- Lower half of a drone's slide-in battery case, which customers pull out to charge.
- Datum: the floor of the drone's battery tunnel, and the case's front end, which goes in first.
- The tunnel is 27.5 mm wide at its floor and 27.6 mm where the lid meets this part. The case may be 70 mm long inside it; its tail is open to the user's fingers.
- A lid meets this part 6.5 mm above the floor. It carries a sprung thumb latch, 14 mm wide, at the tail, with its underside 11 mm up.
- Contents: a soft lithium pouch, 40 x 8 mm and up to 25.5 mm wide, and a charging board of 24.8 x 22 x 0.8 mm with two 1.7 mm holes, 9.5 mm either side of the middle: the left one 20.5 mm from the case's front end, the right one 5 mm.
- Two contact springs, 3 mm wide, reach in at the front, 4 mm either side of the middle, from 3 to 10 mm above the floor.
- A micro USB plug enters the left side, 11 mm from the front.
- Nothing may press on the pouch.
- 200,000 a year.

Width is the tightest limit: 27.6 mm of tunnel at the rim round a 25.5 mm pouch. I make the tray 27.4 mm wide there with 0.9 mm walls, which leaves 25.6 mm. Tray and tunnel taper alike, so the play stays 0.2 mm down to the floor. The inside narrows to 25.5 mm there, where the pouch's long edges are round and keep clear. ABS fills that wall and can be cemented to an ABS lid.

A partition in two short ribs keeps the pouch off the board. The ribs, and two tongues at the tail, stand 1.2 mm above the rim and locate the lid for cementing, sideways and against sliding forward. Nothing stops it sliding back, so the cementing fixture must push it forward against the tongues. The board sits on two bosses, with 1.6 mm pins through its holes and two plain rests beside them.

At the front two notches, 4 mm wide, let the contact springs in. A 9 mm notch in the side takes the USB plug.

The latch is the danger to the pouch. A tab at the tail rises to 9.1 mm, just above the pouch's top, and stops the latch after 1.9 mm of travel. Below it a ledge sticks out 3 mm, so that a finger can pinch against the thumb and pull.

The model, in CadQuery:

```python
"""Battery tray. Z is up, with the tunnel's floor at z = 21.5; the case's front end is at y = -28.5, and +X is its left."""

import math
import cadquery as cq

SKIN = 1.1  # thickness of the ledge at the tail
DRAFT = 0.6
PLAY = 0.1
SIDES = (1, -1)
BOSS_D = 3.2
PIN_D = 1.6
DECK_Z = 21.5
PACK_HALF, PACK_FRONT, PACK_BACK, PACK_SPLIT, PACK_TOP = 13.7, -28.5, 41.5, 28, 34
PACK_WALL = 0.9  # it leaves 25.6 for a pouch that may be 25.5 wide
CELL = (25, 40, 8)
CELL_Y = 17.5
CATCH_W = 14
CATCH_T = 1.5
THUMB_END = 44.5
PACK_BOARD = (24.8, 22, 0.8)
PACK_BOARD_Z = 23.6
PACK_PINS = [(9.5, -8), (-9.5, -23.5)]
PACK_RIB_X, LIP_H, WINDOW_ENDS = (9, 11.5), 1.2, (23.2, 32.2)
USB_Y, USB_W = -17.5, 9
CONTACT_X = 4
CONTACT_W = 3
PACK_BOTTOM = DECK_Z + PLAY / 2
PACK_BOARD_TOP = PACK_BOARD_Z + PACK_BOARD[2]


def pin(d, root, tip, x, y):
    """A round boss, d across at its root."""
    length = tip - root
    tip_radius = d / 2 - length * math.tan(math.radians(DRAFT))
    return cq.Workplane(obj=cq.Solid.makeCone(d / 2, tip_radius, length, cq.Vector(x, y, root)))


def hole(d, z0, z1, x, y):
    return cq.Workplane("XY", origin=(x, y, z0)).circle(d / 2).extrude(z1 - z0)


def rib(x0, x1, y0, y1, root, tip):
    """A rib with that size at its tip."""
    growth = 2 * abs(tip - root) * math.tan(math.radians(DRAFT))
    return (
        cq.Workplane("XY", origin=((x0 + x1) / 2, (y0 + y1) / 2, root))
        .rect(abs(x1 - x0) + growth, abs(y1 - y0) + growth)
        .extrude(tip - root, taper=DRAFT)
    )


def pack_block(inset, tip):
    """The pack's outline, drafted from the split down to height tip."""
    plan = (
        cq.Sketch()
        .rect(2 * (PACK_HALF - inset), PACK_BACK - PACK_FRONT - 2 * inset)
        .vertices()
        .fillet(1.5 - inset)
    )
    return (
        cq.Workplane("XY", origin=(0, (PACK_FRONT + PACK_BACK) / 2, PACK_SPLIT))
        .placeSketch(plan)
        .extrude(tip - PACK_SPLIT, taper=DRAFT)
    )


def pack_window(side, end):
    """A notch in the rim of tray or lid, as far as end, through which a contact spring reaches."""
    return rib(
        side * (CONTACT_X - CONTACT_W / 2 - 0.5), side * (CONTACT_X + CONTACT_W / 2 + 0.5),
        PACK_FRONT - 1, PACK_FRONT + PACK_WALL + 0.12, PACK_SPLIT, end,
    )


def usb_notch():
    """For a USB micro-B plug; the battery is pulled out to be charged."""
    return rib(PACK_HALF - PACK_WALL - 0.12, PACK_HALF + 1, USB_Y - USB_W / 2, USB_Y + USB_W / 2, PACK_SPLIT, PACK_BOARD_TOP - 0.4)


floor, inner = PACK_BOTTOM + PACK_WALL, PACK_HALF - PACK_WALL
part = pack_block(0, PACK_BOTTOM).cut(pack_block(PACK_WALL, floor)).cut(usb_notch())
for side in SIDES:
    part = part.cut(pack_window(side, WINDOW_ENDS[0]))

# the partition and two tongues at the tail stand above the rim and locate the lid
partition = CELL_Y - CELL[1] / 2 - 0.5
for side in SIDES:
    part = (
        part
        .union(rib(side * PACK_RIB_X[0], side * (inner - 0.15), partition - PACK_WALL, partition, floor, PACK_SPLIT + LIP_H))
        .union(rib(side * PACK_RIB_X[0], side * (inner + 0.3), partition - PACK_WALL, partition, floor, PACK_SPLIT - 0.3))
        .union(rib(side * PACK_RIB_X[0], side * PACK_RIB_X[1], PACK_BACK - 2 * PACK_WALL - 0.1, PACK_BACK - PACK_WALL - 0.1, floor, PACK_SPLIT + LIP_H))
        .union(rib(side * PACK_RIB_X[0], side * PACK_RIB_X[1], PACK_BACK - PACK_WALL - 0.5, PACK_BACK - PACK_WALL + 0.3, floor, PACK_SPLIT - 0.3))
    )

# a tab closes the tail under the latch and stops it short of the cell; a finger pinches the ledge while the thumb presses the latch
part = (
    part
    .union(rib(-CATCH_W / 2 - 0.8, CATCH_W / 2 + 0.8, PACK_BACK - PACK_WALL, PACK_BACK - 0.04, PACK_SPLIT, PACK_TOP - CATCH_T - 1.9))
    .union(rib(-CATCH_W / 2, CATCH_W / 2, PACK_BACK - PACK_WALL / 2, THUMB_END, PACK_SPLIT, PACK_SPLIT - SKIN))
)
for x, y in PACK_PINS:
    part = (
        part
        .union(pin(BOSS_D, floor, PACK_BOARD_Z, x, y))
        .union(hole(PIN_D, PACK_BOARD_Z, PACK_BOARD_TOP + 0.6, x, y))
        .union(pin(PIN_D, floor, PACK_BOARD_Z, -x, y))
    )

result = part
```
